- Closes the front of a switchgear cabinet in the narrow column left of the breaker door, above the hand-drive's face plate.
- Positions: x from the panel's left side, z from the floor. The frame's front is y = 0.
- Behind it, all at y = 0: a post from x = 0 to 30, an upright angle from x = 150 to 205, and a cross rail from z = 1523 to 1583.
- Neighbours in front: the face plate below, x 12 to 174, ends at z = 1335; the breaker door begins at x = 186; the relay door begins at z = 1562. All their faces stand 22 mm in front of the frame.
- Nothing behind it has to be reached from here.
- IP3X: no 2.5 mm wire may enter. It bears only knocks and a leaning hand.
- 400 a year, and no press tools.

Since nobody has to get behind this cover, it can be welded on and needs no screws or holes. It is a shallow tray, cut by laser and folded from 2 mm DC01, which suits 400 a year without a press tool.

The 22 mm flanges do two jobs. They bring the face level with the doors and the plate below, and they reach back to the frame. The left flange lands on the post, the right one on the angle and the top one on the cross rail. Only the lower flange spans open space, and there it stiffens the edge.

The face is 162 x 208 mm. It keeps the width of the face plate, so the column runs on in one line. The gap to that plate is 1 mm, too narrow for a 2.5 mm wire. The bend reliefs at the corners leave openings of 3 mm, which must be filled for IP3X. The breaker door keeps 12 mm of free space at its edge.

The model, in build123d:

```python
"""Upper strip.

Origin in the middle of its face, which stands at x = 93, z = 1440 in the panel, 22 in front of the frame.
Here x points to the right, y up and z out of the front.
"""

from math import atan2, cos, degrees, radians, sin
from build123d import *

SHEET, CORNER_GAP = 2, 0.2
PROUD = 22
UPPER_STRIP = (12, 174, 1336, 1544)


def polar(centre, radius, angle):
    return centre[0] + radius * cos(radians(angle)), centre[1] + radius * sin(radians(angle))


def heading(a, b):
    return degrees(atan2(b[1] - a[1], b[0] - a[0]))


def size_of(field):
    return field[1] - field[0], field[3] - field[2]


O = (0, 0)
CUT = Mode.SUBTRACT


def block(x0, x1, y0, y1, z0, z1, mode=Mode.ADD):
    add(Solid.make_box(abs(x1 - x0), abs(y1 - y0), abs(z1 - z0), Plane((min(x0, x1), min(y0, y1), min(z0, z1)))), mode=mode)


def prism(sketch, start, end, along="z", mode=Mode.ADD):
    """Extrudes a sketch, whose two coordinates are the other two in the order x, y, z."""
    plane, way = {"x": (Plane.YZ.offset(start), (1, 0, 0)), "y": (Plane.XZ.offset(-start), (0, 1, 0)), "z": (Plane.XY.offset(start), (0, 0, 1))}[along]
    extrude(sketch.moved(plane.location), amount=end - start, dir=way, mode=mode)


def outline(points):
    """A closed outline; a third number rounds that corner."""
    area = sum(a[0] * b[1] - a[1] * b[0] for a, b in zip(points, [*points[1:], points[0]]))
    with BuildSketch() as sketch:
        Polygon(*[p[:2] for p in (points if area > 0 else points[::-1])], align=None)
        for x, y, radius in (p for p in points if len(p) > 2):
            fillet(sketch.vertices().sort_by_distance((x, y, 0))[0], radius)
    return sketch.sketch


def rectangles(wide, high, radius=0, at=(O,)):
    with BuildSketch() as sketch:
        with Locations(*at):
            RectangleRounded(wide, high, radius) if radius else Rectangle(wide, high)
    return sketch.sketch


def folded(line, thick):
    """The section of a strip folded along a centre line, with an inside radius of one thickness."""
    ways = [heading(a, b) for a, b in zip(line, line[1:])]
    sides = {1: [], -1: []}
    for point, before, after in zip(line, [ways[0], *ways], [*ways, ways[-1]]):
        turn = (after - before + 180) % 360 - 180
        for side, edge in sides.items():
            corner = polar(point, thick / 2 / cos(radians(turn / 2)), before + turn / 2 + 90 * side)
            edge.append((*corner, thick if turn * side > 0 else 2 * thick) if turn else corner)
    return outline(sides[1] + sides[-1][::-1])


def channel(wide, legs, thick):
    """A folded channel: its back lies on the first axis, centred; negative legs point the other way."""
    x, y = (wide - thick) / 2, thick / 2 if legs > 0 else -thick / 2
    return folded([(-x, legs), (-x, y), (x, y), (x, legs)], thick)


def tray(wide, high, deep, thick=SHEET, free=0):
    """A sheet with its face on z = 0 and four flanges toward -z that close the corners; or with two, which end short by free."""
    bend = 2 * thick
    with BuildPart() as part:
        block(-wide / 2, wide / 2, -high / 2, high / 2, -thick, 0)
        for across, long, along in ((wide, high, "y"), (high, wide, "x"))[:1 if free else 2]:
            half = long / 2 - max(free, bend + thick / 2)
            relief, inside = half + (thick if free else 2 * bend), across / 2 - bend - thick / 2
            prism(rectangles(2 * bend, 2 * bend, at=[(side * (inside + bend), 0) for side in (-1, 1)]), -relief, relief, along, CUT)
            prism(channel(across, -deep, thick), -half, half, along)
        if not free:
            for side in (-1, 1):
                block(side * wide / 2, side * (wide / 2 - thick), thick + CORNER_GAP - high / 2, high / 2 - thick - CORNER_GAP, -deep, -bend - thick / 2)
                block(thick / 2 - wide / 2, wide / 2 - thick / 2, side * high / 2, side * (high / 2 - thick), -deep, -bend - thick / 2)
    return part.part


result = tray(*size_of(UPPER_STRIP), PROUD)
```
